- Leads hot R404A gas from a chiller's compressor to its condenser. 150 a year.
- Datum: the seat in the condenser's inlet socket, which opens outward to the cabinet's side. The compressor's socket also opens outward, 307 mm behind the datum and 33.5 mm higher. Both take 7.94 mm tube, 6 mm deep.
- The condenser is bolted down. The compressor stands on rubber, runs at 3,500 rpm (58 Hz) and may rock by a millimetre at a start.
- A pressure switch's 2.4 mm capillary comes down onto the line 181 mm behind the datum. A brazed saddle will hold it.
- An upright vessel, centred 103 mm behind the datum, reaches 23 mm outward at the line's height.
- Free room: outward 39 mm, to the side panel's pins; downward 166 mm, to the floor.
- Pressure: up to 31 bar, where the relief valve opens.

One end of this line shakes and the other stands still, so its path matters more than its wall. A straight tube between the sockets would be stiff along its length and would work its brazed joints loose.

I bend soft copper tube, 7.94 x 0.8 mm, into a hanging loop. From the condenser it runs back, drops 136.5 mm, goes 94 mm further back and rises 170 mm to the compressor's level. I estimate less than 30 MPa for each millimetre of rocking, and a natural frequency above 58 Hz; both are still to be tested.

The whole loop lies in one plane, 30.5 mm outward of the datum. That leaves 3.4 mm to the vessel and stays inside the side panel's pins. All five bends have a 16 mm radius, so one tool makes them.

Pressure asks little: 3.1 x 7.14 / 1.6 = 14 MPa in the plain wall. The 2.5 mm hole for the capillary is in the top of the tube, under the saddle that reinforces it.

The model, in FreeCAD:

```python
"""High discharge line."""

import math
import FreeCAD as App
import Part
from FreeCAD import Vector

UP = Vector(0, 0, 1)
SIDES = (-1, 1)
FRAME_W = 495
SIDE_Y = FRAME_W / 2
TUBE_PITCH = 30
ROW_TUBES = 10
ROW_PITCH = 22
ROWS = 4
LAST_ROW = ROWS - 1
FIN_X = (328 - ROWS * ROW_PITCH, 328)
FIN_Y = (-75, 215)
FIN_Z = (44, 344)
PASSES = [[(FIN_X[1] - ROW_PITCH * (row + 0.5), FIN_Z[0] + TUBE_PITCH * (k + 0.75 - row % 2 / 2)) for k in range(ROW_TUBES)] for row in range(ROWS)]
TUBE_END_Y, LINE_Y, SOCKET = FIN_Y[1] + 4, SIDE_Y - 4, 6
CLIP_X = [75 + s * 5 for s in SIDES]
GAS_TUBE = (7.94, 0.8, 16)
CAPILLARY = (2.4, 0.5, 6)


def at_pass(row, k):
    """The first two points of a line that leaves a condenser tube."""
    x, z = PASSES[row][k]
    return [Vector(x, TUBE_END_Y - SOCKET, z), Vector(x, LINE_Y, z)]


HIGH_TAP = Vector(CLIP_X[0], LINE_Y, PASSES[LAST_ROW][5][1])
DISCHARGE_LOOP_X = (38, -56)
DISCHARGE_LOOP_Z = (65, 235)
HIGH_DISCHARGE = [*at_pass(LAST_ROW, 5), Vector(DISCHARGE_LOOP_X[0], LINE_Y, HIGH_TAP.z),
                  *[Vector(x, LINE_Y, DISCHARGE_LOOP_Z[0]) for x in DISCHARGE_LOOP_X],
                  *[Vector(DISCHARGE_LOOP_X[1], y, DISCHARGE_LOOP_Z[1]) for y in (LINE_Y, TUBE_END_Y - SOCKET)]]


def centre_line(corners, r):
    """Straights and tangent arcs through the corners."""
    edges = []
    last = corners[0]
    for before, corner, after in zip(corners, corners[1:], corners[2:]):
        back, on = (before - corner).normalize(), (after - corner).normalize()
        half = back.getAngle(on) / 2
        start, end = corner + back * (r / math.tan(half)), corner + on * (r / math.tan(half))
        middle = corner + (back + on).normalize() * (r / math.sin(half) - r)
        edges += [Part.LineSegment(last, start).toShape(), Part.Arc(start, middle, end).toShape()]
        last = end
    return Part.Wire([*edges, Part.LineSegment(last, corners[-1]).toShape()])


def swept(path, d, start, way):
    """A round rod along the path."""
    section = Part.Wire(Part.makeCircle(d / 2, start, way))
    return path.makePipeShell([section], True, False)


def from_start(points):
    """The same line with its first point at the origin."""
    return [p - points[0] for p in points]


def bent_tube(points, stock):
    d, wall, radius = stock
    corners = from_start(points)
    path = centre_line(corners, radius)
    way = corners[1] - corners[0]
    return swept(path, d, corners[0], way).cut(swept(path, d - 2 * wall, corners[0], way))


points = HIGH_DISCHARGE
stock = GAS_TUBE
tap = HIGH_TAP

line = bent_tube(points, stock)
line = line.cut(Part.makeCylinder((CAPILLARY[0] + 0.1) / 2, stock[0], tap - points[0], UP))

result = line
Part.show(result)
```
